A rolling hose carrier has long side bars, 8 mm thick and only 55 mm deep, that ride on support rollers. These travel with the bars, on legs from their outer faces, and their tops stay 160 mm below the bars. Under two of the drums, where a roller stands, each bar bends by about 60 N·m and needs local stiffening on its inner face. Take the bar's top edge as zero: the drum's axis is 0.5 mm above it, and the drum's 40 mm hub turns to within 3.5 mm of the bar's face. The drum's wider parts stay 46 mm away. Screw heads may show on the outside only. 48 pieces a year.

Depth stiffens a bar better than thickness, and there is free space below this one. The doubler is a 4 mm S235 plate, 460 mm long and 85 mm deep, level with the bar's top and 30 mm deeper at the bottom.

The hub would rub on it, so a 52 mm round notch in the top edge leaves 6 mm all round. Under the notch 59.5 mm of depth remains. Even bending on its own, that adds 4 x 59.5³ / 12 = 70,200 mm⁴ to the bar's 110,900 mm⁴.

Eight M6 screws, four near each end, come from outside into threads in the plate. That keeps the inner side free of nuts and puts the holes well away from the most bent section. Laser cutting gives outline, notch and holes in one go. The screw holes are cut at 5 mm and then tapped M6; the program draws them at the thread's full 6 mm.

The part in build123d (millimetres):

```python
"""Side doubler. Heights (z) are from the floor, with the bar's top edge at 2495; y = 0 is under the drum's axis."""

from build123d import *

DRUM_Z = 2495.5
HUB_D = 40
SIDE_Z = (2440, 2495)
DOUBLER_T = 4
DOUBLER_SCREWS = [(side * y, z) for side in (-1, 1) for y in (185, 210) for z in (2452, 2480)]
CUT = Mode.SUBTRACT


def ends(span):
    return (min(span), max(span)) if isinstance(span, tuple) else (-span / 2, span / 2)


def moved(points, du=0, dv=0):
    return [(u + du, v + dv) for u, v in points]


def pad(axis, span, sketch, mode=Mode.ADD):
    low, high = ends(span)
    plane = {"X": Plane.YZ.offset(low), "Y": Plane.XZ.offset(-high), "Z": Plane.XY.offset(low)}[axis]
    extrude(plane * sketch, amount=high - low, dir=plane.z_dir, mode=mode)


def plate(axis, span, u, v, radius=0, at=((0, 0),), mode=Mode.ADD):
    """Rectangles u by v at each point, extruded along the axis."""
    (u0, u1), (v0, v1) = ends(u), ends(v)
    with BuildSketch() as sketch:
        with Locations(*moved(at, (u0 + u1) / 2, (v0 + v1) / 2)):
            RectangleRounded(u1 - u0, v1 - v0, radius) if radius else Rectangle(u1 - u0, v1 - v0)
    pad(axis, span, sketch.sketch, mode)


def boss(axis, span, d, at=((0, 0),), mode=Mode.ADD):
    with BuildSketch() as sketch:
        with Locations(*at):
            Circle(d / 2)
    pad(axis, span, sketch.sketch, mode)


def holes(axis, span, d, at=((0, 0),)):
    boss(axis, span, d, at, CUT)


with BuildPart() as p:
    plate("X", DOUBLER_T, 460, (SIDE_Z[0] - 30, SIDE_Z[1]), 4)
    holes("X", DOUBLER_T, HUB_D + 12, [(0, DRUM_Z)])
    holes("X", DOUBLER_T, 6, DOUBLER_SCREWS)

result = p.part
```
